The thumb of a prosthetic hand is swung by a worm, and this is the wheel that the worm drives. It must also let the thumb slip when someone pushes it.

The hardened steel worm has one right-hand thread: lead 2.53 mm, pitch diameter 6.4 mm, outside 7.2 mm. Its axis lies 11.26 mm from the wheel's, and the ratio is 20:1. The wheel turns on a 7 mm seat. Below it is a collar 13 mm across; above it are two disc springs in series, 14 mm across and 7.2 mm inside, which touch each other at their inner edges. The lower one presses on the wheel with its outer edge, with 780 N; the upper one bears on a nut that turns with the collar. The stack must slip at 0.75 N m and slip evenly for years, in grease.

300 a year. The shop has slitting saws and standard cutters, and will not buy a hob made for this worm.

At the slip torque the teeth carry 0.75 / 0.00806 = 93 N, so wear matters more than strength. Phosphor bronze runs well against steel, both at the teeth and at the clutch faces.

The wheel has 20 teeth and is 17.7 mm across and 4 mm wide. Its gaps curve round the worm, which then bears along a line and not at a point. With no special hob, the blank is turned, the gaps are sawn out level by level, and the flanks are lapped with a master worm.

Both faces are relieved by 0.2 mm inside an 11 mm circle. The collar then bears only between radii of 5.5 and 6.5 mm, which fixes the friction radius there at 6 mm and keeps the slip torque predictable. The pressure there is 780 / 37.7 = 21 MPa. On the other side the two springs slip on each other, at their inner edges, 3.6 mm from the axis. With a friction of 0.1 the stack slips at 0.1 x 780 x (6 + 3.6) = 750 N mm, which is the 0.75 N m.

The bore has 0.03 mm of play, so the wheel turns freely when it slips.

The part in build123d (millimetres):

```python
"""Swing wheel. Two disc springs press it on the rim of the spigot's collar: the clutch that lets the thumb be pushed round."""

import math
from build123d import *

def polar(r, angle, centre=(0, 0)):
    return centre[0] + r * math.cos(math.radians(angle)), centre[1] + r * math.sin(math.radians(angle))


def turned(point, angle):
    return polar(math.hypot(*point), math.degrees(math.atan2(point[1], point[0])) + angle)


MODULE = 0.8
SWING_TEETH = 20
WHEEL_W = 4
PRESSURE = 20
WHEEL_SHIFT = 0.5  # the bronze teeth are shifted out but keep the plain outside size, so they are short and thick; the steel thread is that much lower and thinner
WHEEL_THICKER, THROAT_R, CREST_ROOM = 0.25, 5, 0.15  # the teeth take so much more from the thread's thickness; the floor of a gap is an arc of this radius, so far under the worm's crest
WORM_D = 6.4
BACKLASH = 0.05
HELIX = math.degrees(math.asin(MODULE / WORM_D))
LEAD = math.pi * MODULE / math.cos(math.radians(HELIX))
WORM_OD, WORM_ROOT = WORM_D + 2 * (1 - WHEEL_SHIFT) * MODULE, WORM_D - 2.5 * MODULE
WORM_GROOVE = LEAD / 2 + WHEEL_THICKER + BACKLASH / 2 - (2.5 - 2 * WHEEL_SHIFT) * MODULE * math.tan(math.radians(PRESSURE))  # at the root
SPIGOT_SEAT = 7
CLUTCH_RELIEF = (11, 0.2)


def rod(d, at, way, length):
    return Solid.make_cylinder(d / 2, length, Plane(at, z_dir=way))


def wheel_radii(teeth):
    """Root, pitch and tip, in a worm wheel's middle plane."""
    pitch = teeth * LEAD / (2 * math.pi)
    return pitch - (WORM_OD - WORM_D) / 2 - CREST_ROOM, pitch, pitch + MODULE


def throat_flank(teeth, side, z, count=4):
    """The flank that the worm's thread rolls out in the plane z of a gap on +x, from the thread's crest to beyond the rim."""
    (_, pitch, tip), lean, rise, points = wheel_radii(teeth), math.tan(math.radians(PRESSURE)), LEAD / (2 * math.pi), []
    axis = pitch + WORM_D / 2
    crest = axis - math.sqrt((WORM_OD / 2) ** 2 - z ** 2)
    for k in range(count):
        x = crest + (tip - 0.1 * MODULE - crest) * k / (count - 1)
        r = math.hypot(axis - x, z)
        y = rise * math.asin(z / r) + side * ((LEAD - WORM_GROOVE + BACKLASH) / 2 - (r - WORM_ROOT / 2) * lean)
        touch = (pitch - x) / (rise * z / r ** 2 + side * lean * (axis - x) / r)  # there the thread's normal meets the pitch point
        points.append(Vector(*turned((x, touch), math.degrees((y - touch) / pitch)), z))
    return points


def gap_section(teeth, z):
    root, _, tip = wheel_radii(teeth)
    floor, middle = root + THROAT_R - math.sqrt(THROAT_R ** 2 - z ** 2), z * math.tan(math.radians(HELIX))
    left, right = (throat_flank(teeth, side, z) for side in (-1, 1))
    corners = [left[0], Vector(floor, left[0].Y, z), Vector(floor, right[0].Y, z), right[0]]
    return Wire([*Wire.make_polygon(corners, close=False).edges(), Edge.make_spline(right),
                 *Wire.make_polygon([right[-1], Vector(tip + MODULE, middle, z), left[-1]], close=False).edges(), Edge.make_spline(left[::-1])])


def worm_wheel(teeth, gaps):
    """Throated: each gap curves round the worm, which bears on it along a line. The rim stays round. A tooth stands on +x; gaps counts them from there."""
    gap = Solid.make_loft([gap_section(teeth, k * (WHEEL_W + 0.2) / 4) for k in range(-2, 3)])
    with BuildPart() as part:
        Cylinder(wheel_radii(teeth)[2], WHEEL_W)
        add([gap.rotate(Axis.Z, 360 * (k + 0.5) / teeth) for k in gaps], mode=Mode.SUBTRACT)
    return part.part


with BuildPart() as part:
    add(worm_wheel(SWING_TEETH, range(SWING_TEETH)))
    add([rod(CLUTCH_RELIEF[0], (0, 0, side * WHEEL_W / 2), (0, 0, -side), CLUTCH_RELIEF[1]) for side in (-1, 1)], mode=Mode.SUBTRACT)
    Hole((SPIGOT_SEAT + 0.03) / 2)

result = part.part
```
